One end wall of a sealed electrical box under a vehicle, through which the motor's and rear axle's cables leave.

- Clear opening to close: 282 mm deep, 217 mm high. Datum: its lower back corner, where the floor bends up into the back with a 2 mm inner radius. Floor, back and roof are 2 mm aluminium 5052, the rim at the front is 4 mm, and the joints must be watertight.
- Round motor socket, 40 mm: at 41 deep, 142 high; four M4 screws on a 42 mm square.
- Oblong socket, 45 × 20, corners 4: at 186, 171; four M4 screws, 55 × 20 apart.
- M16 encoder socket: at 94, 172.
- M16 breather: at 251, 171, high up, away from standing water.
- Seals: the round and the oblong socket each have a flange that lies on a gasket inside the wall, with blind threads for the screws, which enter from outside. Encoder socket and breather have O-rings.
- An inner tray, a few kilograms with its load, is held by two M5 screws at 181 and 251, both 102 high.
- Quantity: 300 a year.

The wall is flat and carries little, so sealing decides it. I cut it from 2 mm 5052, the same alloy and thickness as floor, back and roof, which lets those seams be welded evenly.

The blank is a plain 282 × 217 rectangle. Only the lower back corner is rounded, to 2 mm, so it sits in the bend without a gap that the weld would have to fill.

All openings are laser-cut in one pass, which keeps each socket true to its screws. Socket openings have 0.5 mm of play over the shells: 40.5 mm round, and 45.5 × 20.5. Their screw holes are 4.5 mm. Encoder and breather get 16.5 mm holes.

The tray's two holes are 6.4 mm, for closed-end clinch nuts. An ordinary through hole would let water in along the thread.

CAD program (OpenSCAD, mm):

```openscad
/*
Rear box side. x runs through its thickness, y from the box's back to its rim, z up; the brief's datum lies at y = 109, z = 143.
*/

$fn = 96;

WALL = 2;
BAY_Y = 386;
SILL_PLATE = 5;
TRAY_SCREW_Y = [290, 360];
EBOX_Y = [107, BAY_Y + SILL_PLATE];
EBOX_Z = [141, 362];
// centre, section (width, height, corner radius), screw pitches
SOCKETS = [
    [[150, 285], [40, 40, 20], [42, 42]],  // Phase socket, M40 3
    [[295, 314], [45, 20, 4], [55, 20]],   // Rear socket, Deutsch 15
];
SOCKET_PLAY = 0.5;
SOCKET_SCREW_HOLE = 4.5;
ENCODER_AT = [203, 315];
ENCODER_SOCKET = 16;
BOX_VENT_AT = [360, 314];  // the sealed box breathes through a membrane, high in its rear side
BOX_VENT = 16;
TRAY_SCREW_Z = 245;
CLINCH_HOLE = 6.4;  // M5

function corners(width, height) =
    [for (p = [[-1, -1], [1, -1], [1, 1], [-1, 1]]) [p[0] * width / 2, p[1] * height / 2]];

module holes(diameter, centres) {
    for (c = centres) translate(c) circle(d = diameter);
}

module socket_shell(section, play = 0) {
    radius = section[2];
    hull()
        holes(2 * radius + play, corners(section[0] - 2 * radius, section[1] - 2 * radius));
}

// The sheet's outline in (y, z), rounded at its low back corner
module sheet() {
    t = WALL;
    back = EBOX_Y[0] + t;
    front = EBOX_Y[1];
    low = EBOX_Z[0] + t;
    high = EBOX_Z[1] - t;
    hull() {
        translate([back + t, low + t]) circle(r = t);
        polygon([[front, low], [front, high], [back, high]]);
    }
}

rotate([90, 0, 90])
    linear_extrude(height = WALL, center = true)
        difference() {
            sheet();
            holes(CLINCH_HOLE, [for (y = TRAY_SCREW_Y) [y, TRAY_SCREW_Z]]);
            for (s = SOCKETS)
                translate(s[0]) {
                    socket_shell(s[1], SOCKET_PLAY);
                    holes(SOCKET_SCREW_HOLE, corners(s[2][0], s[2][1]));
                }
            holes(ENCODER_SOCKET + SOCKET_PLAY, [ENCODER_AT]);
            holes(BOX_VENT + SOCKET_PLAY, [BOX_VENT_AT]);
        }
```
